- Holds a paralysed wrist straight, and links a linear actuator on the forearm to a cord guide on the palm.
- Datum: forearm axis at the wrist; x toward the elbow, y toward the back of the hand, z toward the thumb.
- Forearm: between the padded brace at y = −28.2, which gives up to 1 mm, and a cuff with its inside at y = −31.
- The actuator's cradle bears on the outer face at y = −31, round two pressed-in 4.2 mm standoffs at x = 28 and 74, z = 0.
- The guide sits on the outer face where the palm rises at 33 degrees, held by two M3 screws at about (−46, −22) and (−69, −7) in x and y, z = 0.
- Loads: cords pull the guide at (−86, −13) in x and y with 60 N toward the eye of the actuator's rod. The eye is at (−19.5, −44) with the hand shut, and the cords pull as hard with the rod further out; from 14 mm on, the rod rests on the guide. The hand holds 7.7 N at x = −125, and itself weighs about 4 N at x = −75.
- Near skin, dry. Quantity: 50 a year.

The stay works as a beam, with its highest load near the front standoff. With the hand shut, the cords' line passes 33 mm from the strip's middle there, and 44 mm with the rod 14 mm out, as when the hand grips a handle. That gives 60 N × 44 mm = 2.64 N m. The held weight adds 7.7 N × 153 mm = 1.18 N m, and the hand's own 4 N × 103 mm = 0.41 N m.

In 6061-T6 sheet, 18 × 3.04 mm, the section left beside the 4.2 mm hole has 21 mm³. Under all three, 4.23 N m, the stress is about 200 MPa, some 80% of yield. The thickness also gives the M3 screws six turns of thread, so no nuts press on the palm.

The blank is laser cut and rolled to a 26 mm radius at the heel of the hand. From there it runs 52 mm up the palm at 33 degrees, which backs both guide screws. Behind the front standoff the moment falls off, and the strip tapers to 12 mm. Corners are rounded to 4 mm and the surface is tumbled and anodised, because it lies in cloth next to skin.

The part in CadQuery (millimetres):

```python
"""Palm stay. A strip rolled to the wrist, with two holes for clinch standoffs and two tapped ones for its guide."""

import math

import cadquery as cq

PALM_STAY_T = 3.04
STAY_W = 18
STAY_BEND_R = 26
STAY_CORNER_R = 4
STAY_END = 81
STAY_TAIL_W = 12
CUFF_T = 2
CUFF_Y = 33
STAY_FACE_Y = CUFF_Y - CUFF_T
PALM_KNEE, PALM_SLOPE, PALM_STAY_RUN = (-34, PALM_STAY_T / 2 - STAY_FACE_Y), 33, 52  # where the stay turns up the palm, how steeply and how far
GUIDE_SCREWS_U = (14, 42)
CRADLE_SCREWS_X = (28, 74)
BOSS_D = 10
STANDOFF_D = 4.2


def palm_strip():
    """The strip, bent at the knee, with the corners of its palm end rounded."""
    setback = STAY_BEND_R * math.tan(math.radians(PALM_SLOPE / 2))
    bend_x = PALM_KNEE[0] + setback

    def on_slope(u, v):
        return palm_plane(v).toWorldCoords((u, 0)).toTuple()[:2]

    outer, inner = PALM_STAY_T / 2, -PALM_STAY_T / 2
    return (
        cq.Workplane("XY")
        .moveTo(STAY_END, PALM_KNEE[1] - outer)
        .lineTo(bend_x, PALM_KNEE[1] - outer)
        .tangentArcPoint(on_slope(setback, outer), relative=False)
        .lineTo(*on_slope(PALM_STAY_RUN, outer))
        .lineTo(*on_slope(PALM_STAY_RUN, inner))
        .lineTo(*on_slope(setback, inner))
        .tangentArcPoint((bend_x, PALM_KNEE[1] - inner), relative=False)
        .lineTo(STAY_END, PALM_KNEE[1] - inner)
        .close()
        .extrude(STAY_W / 2, both=True)
        .faces("<X")
        .edges("not |Z")
        .fillet(STAY_CORNER_R)
    )


def wrist_stay_plan(width, front):
    """A wrist stay's outline seen along y, from its rear end; front are the corners of its other end, which here lie well past the strip, so that only the tail is trimmed. Behind the cradle's first screw the moment falls off, and the strip with it."""
    taper = STAY_END - CRADLE_SCREWS_X[0] - BOSS_D / 2
    return (
        cq.Workplane(along_stay())
        .polyline([(0, -STAY_TAIL_W / 2), (taper, -width / 2), *front, (taper, width / 2), (0, STAY_TAIL_W / 2)])
        .close()
        .pushPoints([(STAY_END - x, 0) for x in CRADLE_SCREWS_X])
        .circle(STANDOFF_D / 2)
        .extrude(CUFF_Y + 20, both=True)
        .edges("|Y and >X")
        .fillet(STAY_CORNER_R)
    )


def square_end(length, width):
    return [(length, -width / 2), (length, width / 2)]


def along_stay():
    """Looks along +y; its axes run from a wrist stay's rear end toward the hand, and along z."""
    return cq.Plane(origin=(STAY_END, 0, 0), xDir=(-1, 0, 0), normal=(0, 1, 0))


def palm_plane(v=0.0):
    """Parallel to the palm stay's slope, v outside its middle: its axes are u, which runs up the slope from the knee, and -z."""
    slope = math.radians(PALM_SLOPE)
    up = cq.Vector(-math.cos(slope), math.sin(slope), 0)
    outward = cq.Vector(-math.sin(slope), -math.cos(slope), 0)
    return cq.Plane(origin=cq.Vector(*PALM_KNEE, 0) + outward * v, xDir=up, normal=outward)


plan = wrist_stay_plan(STAY_W, square_end(3 * STAY_END, STAY_W))
stay = (
    palm_strip()
    .intersect(plan)
    .copyWorkplane(cq.Workplane(palm_plane(PALM_STAY_T / 2)))
    .pushPoints([(u, 0) for u in GUIDE_SCREWS_U])
    .hole(2 * 1.5, PALM_STAY_T)  # M3
)

result = stay
```
